A servo motor and a planetary gearbox are joined by this piece, which also holds two bearings. With z = 0 on the motor's face, the motor brings a 50 mm pilot 3 mm high and four M5 screws on a 70 mm circle at 45°; an input bearing 37 x 9 mm sits at z = 14.5 to 23.5, held both ways, and a clamp collar 31.5 mm across at z = 4 to 14 is fitted through its seat from above, its screw facing +x at y = -11.5, z = 9; a 42 x 9 mm bearing at z = 27.3 to 36.3 must float and brings 2,250 N; the ring gear starts at z = 30 with a 46 H7 bore free for 13.4 mm and four M4 threads on a 52 mm circle, at an angle you may choose. The sun gear reaches 12.1 mm into the planets once all is seated, grease and splashes must be kept apart, and 5,000 a year are wanted in a 70 mm bay.

The two bearing seats and the spigot must run true to each other, so they are turned in one chucking, from 6061 to keep the mass down. The outside is then milled to 60 mm square.

I make the spigot 13 mm long. Even past the lead-in chamfers it is in the ring just before the sun reaches the planets, so the gears meet already centred. It also houses the 42 mm bearing, with 2 mm of wall and 0.5 mm of axial room for it to float. An O-ring groove seals it.

The input bearing rests on a 1.5 mm web and is held by a circlip. The web's 34.5 mm bore lets the collar through with 1.5 mm to spare, and the head of its screw, which stands out, with 0.2 mm.

An 8 mm hole from the side leads a hex key to the clamp screw. Left open it would let splashes in, so a push-in blanking plug closes it once the screw is tight. With the M4 screws at 45°, one counterbore would break into that hole. At 25° it clears by about 4 mm.

The part in CadQuery (millimetres):

```python
"""Adapter. z = 0 bears on the motor: recess 50 G7, four M5 on a 70 circle."""

import math
import cadquery as cq


class Thread:
    def __init__(self, d, pitch, drill, clear, head, key, sink):
        self.d, self.pitch, self.drill, self.clear = d, pitch, drill, clear
        self.head, self.key, self.sink = head, key, sink


class Ring:
    def __init__(self, bore, outside, width):
        self.bore, self.outside, self.width = bore, outside, width


class Circlip:
    def __init__(self, groove, slot, t, back, lug, hole, gap):
        self.groove, self.slot, self.t, self.back = groove, slot, t, back
        self.lug, self.hole, self.gap = lug, hole, gap


FIT = 0.02  # play of a spigot or slip fit, off the shaft
EDGE, RAMP = 0.4, 0.3  # lead-in chamfer; a lower step than RAMP is all chamfer
M4 = Thread(4, 0.7, 3.3, 4.5, 7, 3, 8)
M5 = Thread(5, 0.8, 4.2, 5.5, 8.5, 4, 10)
TAP_LEAD = 4  # pitches drilled past a blind thread
B3004, B6905, B6904 = Ring(20, 42, 16), Ring(25, 42, 9), Ring(20, 37, 9)  # output (two rows), carrier's rear, input
SHIM = Ring(6, 12, 0.5)
O_GROOVE_D = 44.4
O_GROOVE_W = 1.5
INPUT_CLIP = Circlip(39, 1.6, 1.5, 3.6, 5.5, 2.5, 7)  # DIN 472 37 x 1.5
SQUARE, CORNER_D = 60, 80
BOLT_CIRCLE, BOLT_ANGLE = 70, 45
PILOT_D = 50
FLANGE_T = 7
PLANET_W, PLANET_PLAY = 12, 0.2
GEAR_ROOM = PLANET_W + 2 * SHIM.width + PLANET_PLAY
HOUSING_L, RING_L, ADAPTER_L = 26, 32, 30
SPIGOT_D = 46
ADAPTER_SPIGOT_L = 13
SCREW_CIRCLE = 52
REAR_SINK, REAR_ANGLE = 8.5, 25  # the rear screws stand clear of the clamp's access hole
MAIN_DEPTH = 6  # main bearing below the flange's face
RECESS_DEPTH = 4
MOTOR_THREAD = 12
INPUT_SEAT, INPUT_WEB_D, INPUT_WEB_L, PLATE_FLOAT = 14.5, 34.5, 1.5, 0.5  # the collar passes through the web, and the carrier's rear bearing floats
ACCESS_D = 8
CARRIER_SHOULDER_L = 2.5
DISC_T = 7
PLATE_T = 6
PLATE_SHOULDER_L = 1
HUB_L = 19.5
COLLAR_W = 10
CLAMP_OFFSET = 11.5
CAP_H, REAR_SHIELD_T, FRAME_L = 23, 11, 83
Z_SHIELD = CAP_H
Z_FRAME = Z_SHIELD + REAR_SHIELD_T
Z_MOTOR = Z_FRAME + FRAME_L + FLANGE_T
Z_RING = Z_MOTOR + ADAPTER_L
Z_FACE = Z_RING + RING_L + HOUSING_L
Z_CARRIER = Z_FACE - MAIN_DEPTH - B3004.width
Z_GEARS = Z_CARRIER - CARRIER_SHOULDER_L - DISC_T
Z_PLATE = Z_GEARS - GEAR_ROOM
Z_PLATE_BEARING = Z_PLATE - PLATE_T - PLATE_SHOULDER_L - B6905.width
Z_HUB = Z_MOTOR + INPUT_SEAT + B6904.width
Z_CLAMP = Z_HUB - HUB_L + COLLAR_W / 2


def polar(r, angle):
    return (r * math.cos(math.radians(angle)), r * math.sin(math.radians(angle)))


def circle_of(d, count, start=0):
    return [polar(d / 2, start + 360 * k / count) for k in range(count)]


def stepped(z, *steps, bore=False, edge=EDGE):
    """Corners (diameter, z) of a shaft or bore that rises from z by steps (diameter, up to); each outer edge is chamfered."""
    way, corners = -1 if bore else 1, []
    for k, (d, top) in enumerate(steps):
        below, above = (way * (d - steps[n][0]) / 2 if 0 <= n < len(steps) else math.inf for n in (k - 1, k + 1))
        low, high = (0 if not d else step if step < RAMP else min(edge, step / 2, (top - z) / 3) for step in (below, above))
        corners += [(d - 2 * way * low, z), (d, z + low)] if low > 0 else [(d, z)]
        corners += [(d, top - high), (d - 2 * way * high, top)] if high > 0 else [(d, top)]
        z = top
    return [corner for k, corner in enumerate(corners) if k == 0 or math.dist(corner, corners[k - 1]) > 1e-6]


def turned(outside, bore):
    """A turned piece between the corners of its outside and its bore."""
    section = [(d / 2, z) for d, z in outside + bore[::-1]]
    return cq.Workplane("XZ").polyline(section).close().revolve(360, (0, 0, 0), (0, 1, 0))


def groove(d0, d1, z, width):
    return cq.Workplane("XY", origin=(0, 0, z)).circle(d1 / 2).circle(d0 / 2).extrude(width)


def drill_depth(thread, depth):
    return depth + TAP_LEAD * thread.pitch


def stepped_holes(spots, d0, depth0, d1, depth1):
    """Holes that enter from below, d0 wide to depth0 and d1 wide to depth1."""
    return (
        cq.Workplane("XY")
        .pushPoints(spots).circle(d0 / 2).extrude(depth0)
        .pushPoints(spots).circle(d1 / 2).extrude(depth1)
    )


def flat_edges(z):
    """Bars that chamfer the edges of the four flats at z."""
    bar = (
        cq.Workplane("XY")
        .box(EDGE * math.sqrt(2), SQUARE, EDGE * math.sqrt(2))
        .rotate((0, 0, 0), (0, 1, 0), 45)
        .val()
    )
    return (
        cq.Workplane("XY", origin=(0, 0, z))
        .polarArray(SQUARE / 2, 0, 360, 4)
        .eachpoint(lambda loc: bar.moved(loc))
    )


BOLT_SPOTS = circle_of(BOLT_CIRCLE, 4, BOLT_ANGLE)
REAR_SPOTS = circle_of(SCREW_CIRCLE, 4, REAR_ANGLE)
ADAPTER_END = ADAPTER_L + ADAPTER_SPIGOT_L
ADAPTER_OUTSIDE = stepped(0, (CORNER_D, ADAPTER_L), (SPIGOT_D - FIT, ADAPTER_END))
ADAPTER_BORE = stepped(0, (PILOT_D, RECESS_DEPTH), (B6904.outside, INPUT_SEAT - INPUT_WEB_L), (INPUT_WEB_D, INPUT_SEAT),
                       (B6904.outside, Z_PLATE_BEARING - PLATE_FLOAT - Z_MOTOR), (B6905.outside, ADAPTER_END), bore=True, edge=0.3)
ADAPTER_CLIP_Z = INPUT_SEAT + B6904.width
ADAPTER_O_RING_Z = ADAPTER_L + ADAPTER_SPIGOT_L / 2
ACCESS_Z = Z_CLAMP - Z_MOTOR

# the key reaches the clamp screw here
access = cq.Workplane("YZ").center(-CLAMP_OFFSET, ACCESS_Z).circle(ACCESS_D / 2).extrude(SQUARE / 2)

adapter = (
    turned(ADAPTER_OUTSIDE, ADAPTER_BORE)
    .intersect(cq.Workplane("XY").box(SQUARE, SQUARE, 2 * CORNER_D))
    .cut(flat_edges(ADAPTER_L))
    .cut(groove(B6904.outside, INPUT_CLIP.groove, ADAPTER_CLIP_Z, INPUT_CLIP.slot))
    .cut(groove(O_GROOVE_D, SPIGOT_D, ADAPTER_O_RING_Z, O_GROOVE_W))
    .cut(stepped_holes(BOLT_SPOTS, M5.d, MOTOR_THREAD, M5.drill, drill_depth(M5, MOTOR_THREAD)))
    .cut(stepped_holes(REAR_SPOTS, M4.sink, REAR_SINK, M4.clear, ADAPTER_END))
    .cut(access)
)

result = adapter
```
